A robot's sliding front bumper needs something underneath that keeps it on, guides it and works its two switches. Origin on the floor under the robot's centre, y rearward.

- The bumper's underside is at z 14.6, with ten 2.2 mm screw bosses on radius 163, at 9.2° pitch about the front. Its outer foot is at radius 167.
- The chassis floor lies from z 15 to 18, out to radius 155. It has four slots, 8.5 wide: at x ±62 from y −134 to −122, and at x ±92 from y −115 to −103.
- Travel is 4 mm rearward, stopped in those slots both ways.
- Switch levers lie behind the outer slots, between z 22.3 and 25.5.
- A caster turns in a 45 mm well at (0, −128).
- Nothing may hang below z 12, and the robot crosses 10 mm sills.
- Also down to z 12 under the chassis lie two charging pads, with front corners at (±55, −122), the bottom plate, out to radius 134, and the wheel modules, from y −93 rearward. Two cliff sensors look down at ±51° from the front, on radius 158.5.
- Both long prints may differ by 0.7 mm over the screw row. Five a year.

Between the bumper at 14.6 and the limit at 12 there is room for a flat arc 2.6 mm thick. It runs from radius 139 to 167. The inner part reaches under the chassis floor, so the bumper can lift only 0.4 mm.

Four 8 mm pins rise 11.4 mm through the floor's slots. They guide the bumper, stop it at both ends, and the outer two reach the switch levers. Printing the piece flat and solid in PETG, pins up, makes pins and arc one part.

The outer two pins have flats on their left and right sides, 6.8 mm apart. The chassis is a print too, and if it differs from the strip at the same rate as the bumper does, these pins stand 0.7 × 92 / 215.6 = 0.3 mm off the middle of their slots. Fully round, they would have only 0.25 mm each side, and the bumper could jam; the flats leave 0.85 mm. A knock on one flank needs some of that: it turns the bumper about the far outer pin, by 4 mm in 184 mm, and so shifts the outer pins 19 × 4 / 184 = 0.41 mm sideways against the inner ones. With such prints the outer pins still have 0.55 mm and the inner ones 0.05 mm, together 0.6 mm.

All screw heads are sunk, and a 1.6 mm bevel on the leading edge helps over a sill. The middle two holes locate the strip. The other eight are countersunk slots with 0.4 mm each way, pointing at the strip's middle, which is the direction in which prints shrink. A round notch of radius 23 clears the caster's well at full travel.

The model, in build123d:

```python
"""Bumper strip. z = 0 is the arc's top face, 14.6 above the floor; x and y are the robot's."""

import math
from build123d import *

UP = (Align.CENTER, Align.CENTER, Align.MIN)
CUT = Mode.SUBTRACT
LEFT, RIGHT = 1, -1
SIDES = (LEFT, RIGHT)


def polar(radius, degrees):
    return radius * math.cos(math.radians(degrees)), radius * math.sin(math.radians(degrees))


def pairs(*spots):
    """Each spot on the left, then its twin on the right."""
    return [(side * x, y) for x, y in spots for side in SIDES]


SMALL_CLEAR = 2.5
SMALL_SINK = 4.4
FLOOR_Z = 15  # underside of the chassis
BELLY_Z = 12  # plate, pads, strip and wheel modules end flush here, their screws sunk, and pass over a 10 mm sill
BELLY_T = FLOOR_Z - BELLY_Z
BUMPER_TRAVEL = 4
BUMPER_Z = FLOOR_Z - 0.4
BUMPER_FOOT_R = 167
STRIP_R, STRIP_HALF, STRIP_T, STRIP_BEVEL = (139, BUMPER_FOOT_R), 45, BUMPER_Z - BELLY_Z, 1.6
STRIP_SCREW_R = 163
STRIP_SCREWS = [polar(STRIP_SCREW_R, -90 + 9.2 * (k - 4.5)) for k in range(10)]
STRIP_HOLES, STRIP_FLOAT = STRIP_SCREWS[4:6], 0.4  # the middle two locate the strip; the others' seats are slotted so far each way
GUIDE_D, GUIDE_TOP = 8, 26
GUIDES = pairs((62, -130), (92, -111))
GUIDE_FLATS = 6.8  # across the outer two, which need room where chassis and strip differ and as a knock on one flank turns the bumper
CASTERS = (-128, 128)
WELL_R = 22.5


def rounds(d, z0, z1, spots=((0, 0),), mode=Mode.ADD):
    """Upright bosses, or holes, from z0 to z1."""
    with Locations(*[(x, y, z0) for x, y in spots]):
        Cylinder(d / 2, z1 - z0, align=UP, mode=mode)


def sunk_holes(d, sink, places):
    """Countersunk screw holes; each place lies on the head's face, with z pointing out."""
    with Locations(*places):
        CounterSinkHole(d / 2, sink / 2, depth=BELLY_T, counter_sink_angle=90)


def sunk_slots(d, sink, travel, places):
    """Countersunk slots, in which the head seats up to travel each way along the place's x."""
    for place in places:
        sections = []
        for width in (sink, d):
            with BuildSketch(Plane(place).offset((width - sink) / 2)) as slot:
                SlotCenterToCenter(2 * travel, width)
            sections.append(slot.sketch)
        loft(sections, ruled=True, mode=CUT)
        extrude(sections[1], -BELLY_T, mode=CUT)


def at(spots, z, flip=False):
    """Upright, or upside down, at each spot."""
    return [Location((x, y, z), (180 * flip, 0, 0)) for x, y in spots]


def front_sector(radius, half):
    """A slice of a disc, half degrees to each side of the front."""
    with BuildSketch() as sector:
        with BuildLine():
            arc = CenterArc((0, 0), radius, -90 - half, 2 * half)
            Polyline(arc @ 1, (0, 0), arc @ 0)
        make_face()
    return sector.sketch


with BuildPart() as strip:
    with BuildSketch():
        add(front_sector(STRIP_R[1], STRIP_HALF))
        Circle(STRIP_R[0], mode=CUT)
        with Locations((0, CASTERS[0] - BUMPER_TRAVEL)):
            Circle(WELL_R + 0.5, mode=CUT)
    extrude(amount=-STRIP_T)
    chamfer(strip.edges().group_by(Axis.Z)[0].sort_by(SortBy.LENGTH)[-1], STRIP_BEVEL)
    sunk_holes(SMALL_CLEAR, SMALL_SINK, at(STRIP_HOLES, -STRIP_T, flip=True))
    # Each slot points at the strip's middle, the way that the two prints shrink
    slots = [Pos(x, y, -STRIP_T) * Rot(0, 0, math.degrees(math.atan2(y + STRIP_SCREW_R, x))) * Rot(180, 0, 0)
             for x, y in STRIP_SCREWS if (x, y) not in STRIP_HOLES]
    sunk_slots(SMALL_CLEAR, SMALL_SINK, STRIP_FLOAT, slots)
    rounds(GUIDE_D, 0, GUIDE_TOP - BUMPER_Z, GUIDES)
    chamfer(strip.edges().group_by(Axis.Z)[-1], 0.8)
    # Flats on the left and right of the outer pins; front and rear stay round, for the stops and the switch levers
    with Locations(*[(x + side * GUIDE_D / 2, y, 0) for x, y in GUIDES[2:] for side in SIDES]):
        Box(GUIDE_D - GUIDE_FLATS, GUIDE_D, GUIDE_TOP - BUMPER_Z, align=UP, mode=CUT)

result = strip.part
```
